- Body of a 12 kW woodworking motor spindle: it holds the spindle on the machine's slide and closes the motor's water jacket.
- Heights count up from the nose face.
- Slide: flat face 123 mm from the spindle axis; M10 bolts 66 either side, at heights 140, 210 and 280.
- Cooling sleeve, put in from above: 134 across from 114 to 139, 136 up to 296, O-rings at 130 and 262. Water at 3 bar enters it at 153 and leaves at 237; G1/4 fittings stand on top.
- Nose housing: flange at 86, spigot 110, six M6 on a 134 circle. Four M6 x 16 screws on a 172 circle enter its flange from above.
- Sensor ring: seat at 306, spigot 136, six M5 on a 153 circle.
- Sealing air for the nose: it passes down through the body from a 3 mm hole in the sensor ring to one in the nose housing, both 74 from the axis at 200 degrees, counted anticlockwise from the slide as seen from above. A 4 x 1.5 O-ring seals each joint; the upper one lies in the body, the lower one in the nose housing.
- A servo stands 87 behind the axis.
- Load: 1,500 N sideways at the nose face.
- 10 kg at most; 300 a year; no tool over 20,000 euros.

Weight picks the metal. The body holds about 3 litres, which is 8 kg in aluminium and 21 kg in iron. It is sand-cast in A356 round one core, which needs only patterns and core boxes. The bore's seats and both ends are turned in one holding, and the mounting face is milled true to the bore.

The side load acts 210 mm below the middle bolts: 1,500 x 0.21 = 315 N m, or at worst 315 / (4 x 0.07) + 1,500 / 6 = 1.4 kN on each of the lowest bolts. The heads sit in pockets open to the flanks, with 23.5 mm of metal under them. Beside the pockets the wall to the bore is still 9 mm.

The bore steps from 134 to 136, so the lower O-ring passes both water openings without touching them. Drillings of 8 mm lead there from the top.

Below height 116 the body shrinks to a 156 neck. That leaves 30 mm above the nose flange, enough to bring in screws 22 mm long with their heads.

The part in CadQuery (millimetres):

```python
"""Housing."""

from math import cos, radians, sin
import cadquery as cq

UP, DOWN = (0, 0, 1), (0, 0, -1)
EDGE = 0.5  # break on turned edges
COARSE = {5: 0.8, 6: 1}
G14 = (13.16, 1.337)


def polar(r, angle, z=0):
    return (r * cos(radians(angle)), r * sin(radians(angle)), z)


def circle_of(r, angles, z):
    return [polar(r, a, z) for a in angles]


FOOT_X, HALF_W, BACK_X = 123, 82.5, -81.5  # mounting face, flanks, face toward the servo
FACET_X, FACET_Y = -38, 36
NECK_D, NECK_Z, BODY_Z, HOUSING_TOP = 156, 86, 116, 306
JACKET_D, LOWER_JACKET_D, NECK_BORE, JACKET_Z, JACKET_STEP_Z = 136, 134, 110, 114, 139  # stepped, so that the lower seal passes the water ports untouched
POCKET_Z, POCKET_H, POCKET_R = (140, 210, 280), 36, 7
POCKET_X, POCKET_SLOPE_X, POCKET_END_X, POCKET_FLOOR = 21, 62, 98, 50
SEAT_D, SEAT_X, SEAT_SPREAD, SEAT_FLOOR = 20, 89.5, 6, 48.5  # twin spot faces behind the bolt heads
BOLT_Y, BOLT_FLAT = 66, 17  # six M10 bolts to the machine's slide, and the flat under each head
RELIEF_W, RELIEF_X = 48, 105  # channel in the mounting face
WATER_X, WATER_Y, WATER_D = 106, 40, 8
DRAFT, CAST_R = 2, 2.5
CHANNEL_Z = (153, 181, 209, 237)
WEEP_Z = 122.5
WATER_WAYS = [(WATER_Y, CHANNEL_Z[0]), (-WATER_Y, CHANNEL_Z[-1])]  # in, out
SCREW_R = 76.5
RING_ANGLES = range(30, 360, 60)
DUCT_ANGLE = 200
DUCT_R = 74
DUCT_D = 3
DUCT_SEAL = 4
FACE_CORD = 1.5
FACE_GROOVE = 1.2

NOSE_SCREWS = circle_of(67, range(0, 360, 60), NECK_Z)
RING_SCREWS = circle_of(SCREW_R, RING_ANGLES, HOUSING_TOP)
FOOT_SCREW = (116, -32, BODY_Z)
WATER_PLUGS = [(FOOT_X, y, z) for y, z in WATER_WAYS]
DUCT = polar(DUCT_R, DUCT_ANGLE, HOUSING_TOP)

HOUSING_BORE = [
    (0, NECK_Z),
    (NECK_BORE / 2 + EDGE, NECK_Z),
    (NECK_BORE / 2, NECK_Z + EDGE),
    (NECK_BORE / 2, JACKET_Z - EDGE),
    (NECK_BORE / 2 + EDGE, JACKET_Z),
    (LOWER_JACKET_D / 2, JACKET_Z),
    (LOWER_JACKET_D / 2, JACKET_STEP_Z - 4),
    (JACKET_D / 2, JACKET_STEP_Z - 0.5),
    (JACKET_D / 2, HOUSING_TOP - 2),
    (JACKET_D / 2 + 0.7, HOUSING_TOP),
    (0, HOUSING_TOP),
]

# mouths, way in, diameter, depth, pitch of the thread (0 for a plain hole)
HOUSING_HOLES = [
    (RING_SCREWS, DOWN, 5, 12, COARSE[5]),  # sensor ring screws
    (NOSE_SCREWS, UP, 6, 17, COARSE[6]),  # nose screws
    ([FOOT_SCREW], UP, 5, 11, COARSE[5]),  # foot screw
    ([(116, -HALF_W, 260)], (0, 1, 0), 6, 9, COARSE[6]),  # side hole
    ([(FOOT_X, s * BOLT_Y, z) for s in (-1, 1) for z in POCKET_Z], (-1, 0, 0), 11, FOOT_X - POCKET_END_X + 3, 0),  # foot bolts
    *[([(WATER_X, y, HOUSING_TOP)], DOWN, WATER_D, HOUSING_TOP - z + 4, 0) for y, z in WATER_WAYS],  # water riser
    ([(WATER_X, y, HOUSING_TOP) for y, _ in WATER_WAYS], DOWN, G14[0], 13, G14[1]),  # water ports G1/4
    (WATER_PLUGS, (-1, 0, 0), WATER_D, 76, 0),  # water cross ways
    (WATER_PLUGS, (-1, 0, 0), 10, 11.5, 1),  # water plugs
    ([(RELIEF_X, 0, WEEP_Z)], (-1, 0, 0), 4, RELIEF_X - LOWER_JACKET_D / 2 + 1, 0),  # weep hole under the lower seal
    ([DUCT], DOWN, DUCT_D, HOUSING_TOP - NECK_Z, 0),  # sealing air
    ([DUCT], DOWN, DUCT_SEAL + 2 * FACE_CORD, FACE_GROOVE, 0),  # its O-ring between two faces
]


def drill(part, table):
    """Cuts a table of holes into the part; a blind thread has three pitches of core hole under it."""
    for at, way, d, depth, pitch in table:
        sizes = [(d, depth)]
        if pitch:
            sizes.append((d - pitch, depth + 3 * pitch))
        for p in at:
            for size, length in sizes:
                part = part.cut(cq.Solid.makeCylinder(size / 2, length, cq.Vector(*p), cq.Vector(*way)))
    return part


def bolt_pocket():
    """The cast room behind one foot bolt, on the -y flank."""
    mouth = cq.Sketch().rect(POCKET_H, POCKET_END_X - POCKET_X).vertices().fillet(POCKET_R)
    slope = (
        cq.Workplane("XY", origin=(0, 0, -POCKET_H))
        .polyline([(POCKET_X - 3, -HALF_W), (FOOT_X, -HALF_W), (FOOT_X, -POCKET_FLOOR), (POCKET_SLOPE_X, -POCKET_FLOOR)])
        .close()
        .extrude(2 * POCKET_H)
        .edges(cq.selectors.NearestToPointSelector((POCKET_SLOPE_X, -POCKET_FLOOR, 0)))
        .fillet(20)
    )
    pocket = (
        cq.Workplane("ZX", origin=((POCKET_X + POCKET_END_X) / 2, -HALF_W, 0))
        .placeSketch(mouth)
        .extrude(HALF_W - POCKET_FLOOR, taper=DRAFT)
        .intersect(slope)
    )
    floor = [f for f in pocket.faces().vals() if f.normalAt().y > 0.5]
    rim = [e for e in pocket.edges().vals() if sum(any(e.isSame(o) for o in f.Edges()) for f in floor) == 1]
    pocket = pocket.newObject(rim).fillet(CAST_R)
    # rounds its mouth
    plate = cq.Workplane("XY", origin=(POCKET_SLOPE_X, -HALF_W - 0.5, 0)).box(FOOT_X - POCKET_X, 1, POCKET_H + 10)
    return (
        pocket.union(plate)
        .edges(cq.selectors.BoxSelector(
            (POCKET_X - 1, -HALF_W - 0.1, -POCKET_H / 2 - 1),
            (POCKET_END_X + 1, -HALF_W + 0.1, POCKET_H / 2 + 1),
        ))
        .fillet(CAST_R - 0.5)
    )


def bolt_seat():
    """The twin spot faces in a pocket, and the flat that the bolt's head bears on."""
    depth = HALF_W - SEAT_FLOOR
    return (
        cq.Workplane("XZ", origin=(0, -SEAT_FLOOR, 0))
        .moveTo(SEAT_X, -SEAT_SPREAD).circle(SEAT_D / 2).extrude(depth)
        .moveTo(SEAT_X, SEAT_SPREAD).circle(SEAT_D / 2).extrude(depth)
        .moveTo(SEAT_X + SEAT_D / 4, 0).slot2D(BOLT_FLAT + SEAT_D / 2, SEAT_D / 2, 90).extrude(depth)
    )


half = [(FOOT_X, HALF_W), (FACET_X, HALF_W), (BACK_X, FACET_Y)]
housing = (
    cq.Workplane("XY", origin=(0, 0, BODY_Z))
    .polyline([*half, (BACK_X - 1, 0), *[(x, -y) for x, y in half[::-1]]])
    .close()
    .extrude(HOUSING_TOP - BODY_Z)
)
neck = cq.Workplane("XY", origin=(0, 0, NECK_Z)).circle(NECK_D / 2).extrude(BODY_Z - NECK_Z)
bore = cq.Workplane("XZ").polyline(HOUSING_BORE).close().revolve(360, (0, 0, 0), (0, 1, 0))
housing = housing.union(neck).cut(bore)

for cutter in (bolt_pocket(), bolt_seat()):
    for z in POCKET_Z:
        for turn in (0, 180):
            housing = housing.cut(cutter.rotate((0, 0, 0), (1, 0, 0), turn).translate((0, 0, z)))

relief = cq.Workplane("XY", origin=(RELIEF_X, 0, BODY_Z)).box(FOOT_X, RELIEF_W, HOUSING_TOP, centered=(False, True, False))
housing = drill(housing.cut(relief), HOUSING_HOLES)

result = housing
```
